On each wing of a small drone, a pushrod below the wing moves the upper of two control leaves that share one hinge, and the lever between rod and leaf is wanted: 80 a year, for dry outdoor use. Taking the hinge axis as datum, the rod's 2 mm pivot stud sits 2 mm behind and 11 mm below it, and the leaf has a slot 1.6 mm wide from 5 to 12 mm behind it, where the leaf's underside is 0.15 mm and its top skin 2.1 to 2.6 mm above the axis. The servo can put 22 N on the rod, and the lever hangs through a window in the lower leaf that is open to 22 mm behind the hinge.

A flat lever in a slot is all the job asks, so the horn is cut by laser from 1.5 mm phenolic laminate. The sheet is light and stiff, and can be glued into the slot. The 2 mm eye is drilled, because a stud that turns in it needs a rounder, cleaner hole than the laser leaves.

The root is 7 mm long and fills the slot. It ends 2.1 mm above the hinge axis, so it doesn't stand out of the top skin. That gives nearly 2 mm of glued depth on both faces.

Below the leaf the lever keeps its 7 mm width, then slants forward to bring the eye almost under the hinge. The worst bending is at the leaf's underside: 22 N × 11.2 mm / 12.3 mm³ = 20 MPa, which is low for this laminate. At least 1.4 mm of material stays round the eye. The corners are rounded to 0.8 mm.

The model, in CadQuery:

```python
"""Upper horn, lying flat: from the hinge axis, x runs rearward and y up (the y and z of the names below); z is the sheet's thickness."""

import cadquery as cq

HORN_T, HORN_EYE, HORN_ROOT = 1.5, (2, -11), (5, 12)
HORN_EYE_D = 2

top = 2.1

(y, z), (front, rear) = HORN_EYE, HORN_ROOT
corners = [(front, top), (front, -4.2), (y - 2.6, z + 2), (y - 2.6, z - 2.4), (y + 3, z - 2.4), (rear, -4.2), (rear, top)]

result = (
    cq.Workplane("XY")
    .polyline(corners)
    .close()
    .extrude(HORN_T)
    .edges("|Z")
    .fillet(0.8)
    .faces(">Z")
    .workplane(origin=(y, z, HORN_T))
    .hole(HORN_EYE_D)
)
```
